We need the shell of the cart's control box: back and two long sides. Grinding dust and oil mist must stay out of the finished box.

Datum: the middle of the back, on the cross beam that carries it. The beam has M8 threads 240 to each side and 100 up and down. The gear sits on a plate 600 x 270, on press-in standoffs 12 high, 282 to each side and 120 up and down, which need 8.7 holes. The gear's tops are 113 from the beam, and wiring loops reach 195.

Two separate end walls, 3 mm thick, close the ends. They fit between the long sides with their outer faces 320 out, and are welded all round. A flat rim with an opening of 620 x 284 is welded on the front for the lid.

Space: 340 high, 240 deep including rim and lid, and 700 long, beyond which cables bend. Contents weigh 15 kg. One per cart, 40 a year.

Two bends turn one 3 mm sheet into back and sides, so there are no seams along the box to weld or seal. DC01 folds to a 3 mm inside radius, and the shell is painted once the end walls and rim are on.

It is 300 high, which leaves 12 on each side of the mounting plate, and 200 deep, so the wiring at 195 stays behind the rim. Its length is 650: 5 more than the end walls at each end, which gives the weld a land to lie on.

The back has four 9 mm holes for the M8 screws and four of 8.7 for the standoffs. The M8 heads lie under the mounting plate, in the 9 mm that the standoffs leave inside the back. So the shell is screwed to the beam first, and the wired plate goes in afterwards as one unit.

All holes are in the flat back, clear of the bends.

CAD program (FreeCAD, mm):

```python
"""Control box, drawn lying on its back: the face on the beam is z = 0, and y is up on the cart.

A channel; its end walls and rim are welded on all round, so the box is tight."""

import FreeCAD as App
import Part
from FreeCAD import Vector

BOX_L = 640
BOX_W = 300
BOX_H = 200
BOX_T = 3
BOX_LAND = 5
BOX_BOLTS = [(x, y) for x in (-240, 240) for y in (-100, 100)]
STANDOFF_D = 8.7
PLATE_SCREWS = [(x, y) for x in (-282, 282) for y in (-120, 120)]
CLEAR = {3: 3.4, 4: 4.5, 5: 5.5, 6: 6.6, 8: 9, 10: 11, 12: 13.5, 16: 17.5}  # clearance holes


def holes(d, points):
    return [Part.makeCylinder(d / 2, BOX_T, Vector(x, y, 0)) for x, y in points]


def block(width, bottom, r):
    """A block as long as the channel, up to its rim, with its two long bottom edges rounded to r."""
    length = BOX_L + 2 * BOX_LAND
    box = Part.makeBox(length, width, BOX_H - bottom, Vector(-length / 2, -width / 2, bottom))
    edges = [e for e in box.Edges
             if abs(e.CenterOfMass.x) < 0.01 and abs(e.CenterOfMass.z - bottom) < 0.01]
    return box.makeFillet(r, edges)


# the inside radius of the bends is BOX_T
part = block(BOX_W, 0, 2 * BOX_T).cut(block(BOX_W - 2 * BOX_T, BOX_T, BOX_T))
part = part.cut(holes(CLEAR[8], BOX_BOLTS))
part = part.cut(holes(STANDOFF_D, PLATE_SCREWS))

result = part
Part.show(result)
```
